- End housing of a bypass valve; it leads helium from the valve's sleeve into a manifold.
- All distances from the manifold's face.
- Manifold: 30 mm wide, with a 6 mm way on the axis and four M4 tapped holes, 8 mm deep, at the corners of a 22 mm square. An O-ring 10 × 1.5 seals the face.
- Sleeve, on the same axis: end at 23 mm, 17.9 mm across; O-ring 15.5 × 1.5 in a groove from 31 to 33; M20 × 1 thread from 47 to 60; spanner hexagon from 62. Adjusting moves it up to 2 mm either way.
- The valve is fitted after all brazing and must come off again, with its screws reached from the sleeve's side.
- Proof pressure 27.5 bar, helium with traces of oil.
- 1,500 a year.

The housing must join a turning sleeve to a flat manifold, tight at both ends and removable. It is made from 30 mm square brass bar: the bar's section gives the flange. Seal bore and thread are cut in one chucking, so they share an axis and the O-ring is squeezed evenly.

- **Flange:** 6 mm thick, with four 4.5 mm holes. Its face groove is 1.15 mm deep and squeezes the 1.5 mm O-ring by 0.35.
- **Neck:** 22 mm across. M4 cap heads, 7 mm wide, clear it by 1 mm; they would foul the 26.8 mm barrel further out. The neck is long enough for a 12 mm screw to draw straight back. Its 2 mm wall sees 2.75 × 20 / 4 = 14 MPa.
- **Seal bore:** 18 mm, from 18 to 40 mm, so the sleeve's O-ring stays in it over the whole adjustment.
- **Thread:** M20 × 1 behind a relief, ending at 58 mm. That leaves 4 mm before the hexagon, enough for the 2 mm of travel.

The part in build123d (millimetres):

```python
"""Bypass outlet. The manifold's face lies on z = 135 and the sleeve enters from below, at z = 77; distances from the face are 135 - z."""

from build123d import *

X = Vector(1, 0, 0)
Z = Vector(0, 0, 1)
ON = (Align.CENTER, Align.CENTER, Align.MIN)
SIDES = (-1, 1)
CLEAR = {3: 3.4, 4: 4.5, 5: 5.5, 6: 6.6, 8: 9, 10: 11}  # clearance holes
MANIFOLD_W = 30
MANIFOLD_WAY = 6
HIGH_SIDE, LOW_SIDE = Vector(-55, 45, 280), Vector(-220, 45, 280)  # the feet of the two manifolds
BRIDGE = HIGH_SIDE.X - LOW_SIDE.X - MANIFOLD_W
BYPASS_BORE = 18
BYPASS_THREAD = (20, 1)
BYPASS_NECK_R = 11
BYPASS_R = 13.4
OUTLET_THREAD_ZS = (77, 91)
OUTLET_FLOOR = 117
BYPASS_FLANGE, FLANGE_GROOVE, FLANGE_SCREWS = 6, (4.5, 6.5, 1.15), [(i * 11, j * 11) for i in SIDES for j in SIDES]  # each end is screwed to its manifold over an O-ring


def along(point, way=Z, across=None):
    """A place whose z axis points along way; on upright faces its y axis points up."""
    way = Vector(way)
    return Location(Plane(Vector(point), across or (X if abs(way.Z) > 0.999 else Z.cross(way)), way))


def block(x0, x1, y0, y1, z0, z1, mode=Mode.ADD):
    with Locations(((x0 + x1) / 2, (y0 + y1) / 2, (z0 + z1) / 2)):
        Box(abs(x1 - x0), abs(y1 - y0), abs(z1 - z0), mode=mode)


def boss(points, way, d, length, mode=Mode.ADD):
    with Locations(*[along(point, way) for point in points]):
        Cylinder(d / 2, length, align=ON, mode=mode)


def drill(points, way, d, depth):
    boss(points, way, d, depth, Mode.SUBTRACT)


def outline(points, plane=Plane.XY):
    """A face from its corners; on a plane, a third number rounds that corner."""
    face = Face(Wire.make_polygon([corner[:2] if isinstance(corner, tuple) else corner for corner in points]))
    for u, v, radius in [corner for corner in points if isinstance(corner, tuple) and len(corner) > 2]:
        face = face.fillet_2d(radius, [face.vertices().sort_by_distance((u, v))[0]])
    return plane * face


def turn(profile, mode=Mode.ADD):
    """Revolves a closed profile of (radius, z) about z."""
    revolve(outline(profile, Plane.XZ), Axis.Z, mode=mode)


def ring_groove(groove, z, way):
    inner, outer, deep = groove
    turn([(inner, z), (outer, z), (outer, z + way * deep), (inner, z + way * deep)], Mode.SUBTRACT)


def bore(*steps):
    """A stepped bore on the z axis; each step is (diameter, from, to)."""
    for d, z0, z1 in steps:
        drill([(0, 0, min(z0, z1))], Z, d, abs(z1 - z0))


def square(flats, z0, z1):
    block(-flats / 2, flats / 2, -flats / 2, flats / 2, z0, z1)


def bypass_housing(face, way, floor, thread_end, mouth):
    """A square flange with its seal's groove, and a barrel that is bored for the sleeve's O-ring and threaded behind a relief."""
    r, major, relief = BYPASS_BORE / 2, BYPASS_THREAD[0], thread_end - way * 2
    square(MANIFOLD_W, face, face + way * BYPASS_FLANGE)
    turn([(0, face), (BYPASS_NECK_R, face), (BYPASS_NECK_R, relief - way * 4), (BYPASS_R, relief - way * 4), (BYPASS_R, mouth - way * 0.5), (BYPASS_R - 0.5, mouth), (0, mouth)])
    turn([(0, floor), (r, floor), (r, relief - way * 1.5), (r + 0.5, relief), (0, relief)], Mode.SUBTRACT)
    bore((major + 0.2, relief, thread_end), (major, thread_end, mouth))
    ring_groove(FLANGE_GROOVE, face, way)
    drill([(x, y, face) for x, y in FLANGE_SCREWS], Z * way, CLEAR[4], BYPASS_FLANGE)


mouth, end = OUTLET_THREAD_ZS
with BuildPart() as housing:
    bypass_housing(BRIDGE, -1, OUTLET_FLOOR, end, mouth)
    bore((MANIFOLD_WAY, OUTLET_FLOOR, BRIDGE))

result = housing.part
```
